Eighty times a year a gas line needs a body that joins two 6 mm tubes to a diaphragm actuator. The gas runs along x through the origin, and the tubes' ends stop at x = ±17. The body is screwed to a flat surface at z = −15.7, with M4 threads at (15, 13) and (−15, −13); neighbouring valves stand at 35 mm pitch in y. The actuator is 31 mm across and looks along +z. It screws in by 5.4 mm of M22 × 1, and clamps a 20.6 mm diaphragm on a lip 7 mm below the body's face with 9 kN. A plastic seat, 7 mm across with a 4 mm bore, stands 10 mm deep in the middle. The gas is high-purity nitrogen that may carry reactive metal-organic vapour. Seals on the line must be made before the body is tightened down.

Purity and welding call for 316L, electropolished. The body is milled from bar as a block 38 × 34 × 30.7 mm; 34 mm leaves 1 mm to the next valve.

The actuator's pocket is cut from one side, so thread, diaphragm lip and seat lie on one axis. Gas enters by a 4.5 mm drilling to the 4 mm port under the seat, and leaves by a 3.5 mm port, 6.2 mm off centre, to a second drilling. Between the ports 2.45 mm of steel remains, and 0.95 mm between the seat's pocket and the side port. Each end has a weld socket, 6.1 mm in diameter and 2 mm deep.

On half the engaged cylinder the 9 kN gives 9,000 / (π × 21 × 5.4 / 2) = 51 MPa in the thread.

The screws pass through on a diagonal, where their heads clear the 31 mm actuator. Their holes are 5.5 mm, so the body can shift 0.75 mm each way while the line's seals are made.

The model, in CadQuery:

```python
"""Valve body. The gas flows along +x through the origin. Its screws go in from the actuator's side, and their holes let the body float while the line's seals are made."""

import cadquery as cq

FRAME_CLEAR = {4: 5.5, 6: 7.5}  # wide clearance holes, by thread size, that leave a part room to shift
LINE_D = 6
LINE_SOCKET, LINE_SEAT = LINE_D + 0.1, 2  # a weld end stands so deep in a block
LIP = -7
WELL = -8.5
SWAGE_LIP = (7.8, -7.1)
BONNET_THREAD = 22
FINE = 1
POCKET_TAPPED = 5.4
WELL_D, SEAT_D, SEAT_FLOOR, PORT_D, SIDE_PORT_D, SIDE_PORT_AT, WAY_D = 17, 7, -10, 4, 3.5, (6.2, 0), 4.5
BODY_L, BODY_W, BODY_AXIS, STICK_H, BODY_HOLES = 34, 34, -15, 15.7, ((15, 13), (-15, -13))  # the length lies between its sockets' floors


def valve_pocket(depth):
    """Bonnet thread, diaphragm lip, well and seat with its swage lip, and the centre and the side port drilled to depth"""
    profile = [
        (0, 0),
        (BONNET_THREAD / 2, 0),
        (BONNET_THREAD / 2, -POCKET_TAPPED),
        ((BONNET_THREAD - FINE) / 2, -POCKET_TAPPED),
        ((BONNET_THREAD - FINE) / 2, LIP),
        (WELL_D / 2, LIP),
        (WELL_D / 2, WELL),
        (SWAGE_LIP[0] / 2, WELL),
        (SWAGE_LIP[0] / 2, SWAGE_LIP[1]),
        (SEAT_D / 2, SWAGE_LIP[1]),
        (SEAT_D / 2, SEAT_FLOOR),
        (PORT_D / 2, SEAT_FLOOR),
        (PORT_D / 2, -depth[0]),
        (0, -depth[0]),
    ]
    pocket = cq.Workplane("XZ").polyline(profile).close().revolve(360, (0, 0), (0, 1))
    side_port = cq.Workplane("XY").center(*SIDE_PORT_AT).circle(SIDE_PORT_D / 2).extrude(-depth[1])
    return pocket.union(side_port)


BODY_PORTS = (15.5, 15.5)
BODY_WAYS = (19.5, 13.5)

half = BODY_L / 2 + LINE_SEAT
piece = (
    cq.Workplane("XY", origin=(0, 0, -STICK_H))
    .box(2 * half, BODY_W, STICK_H - BODY_AXIS, centered=(True, True, False))
    .faces(">Z")
    .workplane(origin=(0, 0, 0))
    .pushPoints(BODY_HOLES)
    .hole(FRAME_CLEAR[4])
    .cut(valve_pocket(BODY_PORTS).translate((0, 0, -BODY_AXIS)))
)
for side, way in zip((-1, 1), BODY_WAYS):
    for d, deep in ((WAY_D, way), (LINE_SOCKET, LINE_SEAT)):
        piece = piece.cut(cq.Workplane("YZ", origin=(side * half, 0, 0)).circle(d / 2).extrude(-side * deep))

result = piece
```
